In the hinge of a robot cube, this piece joins the thin steel cup of a strain-wave reducer to the output bearing and the arm behind it.

- Bearing: inner ring 20 mm bore, 24 mm outside, 5 mm wide. The arm's spigot fills the last 1.5 mm of the bore from the far side, and arm and hub must hold the ring between them.
- Cup: its end is a boss 17.8 mm across with a 6 mm centring bore and six 3.4 mm holes on a 12 mm circle. The wall round the boss flexes and must touch nothing.
- Six M3 screws come from inside the cup and thread into the arm.
- The cup's end may lie at most 2.5 mm from the bearing's face.
- Torque 7 N·m at peak, in both directions.

Eight a year.

All its working surfaces are round and share one axis, so it is turned from 6061-T6 bar, the second end held in a collet, then drilled.

A journal of 20.01 mm, 3 mm long, presses into the bearing and ends 0.5 mm short of the arm's spigot, so that hub and arm clamp the ring and not each other. A journal of 3.5 mm would not surely do so: 3.5 + 1.5 = 5 mm leaves no gap, and a bearing ring may be some 0.1 mm narrower than its nominal 5 mm, so hub and arm would meet first. A shoulder 23 mm across stops on the inner ring and stays inside its 24 mm edge.

The shoulder is only 1 mm thick. Above it the hub narrows to 17.8 mm, the size of the cup's boss, and ends 1.8 mm from the bearing. So the flexing wall has at least 0.8 mm of air over the shoulder. A 5.98 mm pip, 1.5 mm high, centres the cup.

Six 3.2 mm holes let the M3 screws pass and clamp cup, hub, ring and arm together. If friction failed, each screw would carry 7,000 / (6 × 6) = 194 N across it, about 39 MPa.

The model, in build123d:

```python
"""Output hub. Six screws pass from the flexspline through the hub into the drive arm, and shut the bearing's inner ring in between the two.
z runs along the hinge from the cube's centre: the bearing's face, on which the shoulder stops, lies at z = -23.3, with the cup above it and the arm below."""

import math
from build123d import *

FACE = 52.5  # here only a depth that takes the screw holes right through
CLEAR = {1.6: 1.8, 2: 2.2, 2.5: 2.7, 3: 3.2}  # ISO 273 fine clearance holes
SLIP, TIGHT, LEAD_IN = 0.02, 0.01, 0.3  # the pip's clearance in the cup and the journal's interference in the bearing, each on the diameter, and the chamfer on both
REDUCER_BOSS = 17.8
REDUCER_BORE = 6
REDUCER_OUT_PCD = 12
OUTPUT_BEARING, OUTPUT_SHOULDER_D, OUTPUT_SPIGOT = (20, 31, 5), 23, 1.5  # crossed rollers, 17 N m of tilt: it alone carries one half of the cube on the other
SPIGOT_GAP = 0.5  # between the journal and the arm's spigot, so that the two clamp the ring even if it is narrow
DRUM_START = -30.3
DRUM_LIP = 2
BEARING_AT = DRUM_START + DRUM_LIP
OUTPUT_FACE = BEARING_AT + OUTPUT_BEARING[2] + 1.8  # the flexspline's face on the output hub
LOW = (Align.CENTER, Align.CENTER, Align.MIN)
HIGH = (Align.CENTER, Align.CENTER, Align.MAX)


def polar(r, angle):
    return r * math.cos(math.radians(angle)), r * math.sin(math.radians(angle))


def circle_of(r, start, count=4):
    return [polar(r, start + 360 * k / count) for k in range(count)]


OUTPUT_SCREWS = circle_of(REDUCER_OUT_PCD / 2, 0, 6)


def on(z, points=((0, 0),)):
    """Places on a face at height z that looks up."""
    return Locations(*[(p[0], p[1], z) for p in points])


def under(z, points=((0, 0),)):
    """Places on a face at height z that looks down."""
    return Locations(*[Location((p[0], p[1], z), (180, 0, 0)) for p in points])


def journal(d, length):
    """Stands on the face, with a lead-in at its free end."""
    Cylinder(d / 2, length - LEAD_IN, align=LOW)
    with on(length):
        Cone(d / 2, d / 2 - LEAD_IN, LEAD_IN, align=HIGH)


shoulder = BEARING_AT + OUTPUT_BEARING[2]
with BuildPart() as hub:
    with under(shoulder):
        journal(OUTPUT_BEARING[0] + TIGHT, OUTPUT_BEARING[2] - OUTPUT_SPIGOT - SPIGOT_GAP)
    with on(shoulder):
        Cylinder(OUTPUT_SHOULDER_D / 2, 1, align=LOW)
        Cylinder(REDUCER_BOSS / 2, OUTPUT_FACE - shoulder, align=LOW)
    with on(OUTPUT_FACE):
        journal(REDUCER_BORE - SLIP, 1.5)
    with on(OUTPUT_FACE, OUTPUT_SCREWS):
        Hole(CLEAR[3] / 2, FACE)

result = hub.part
```
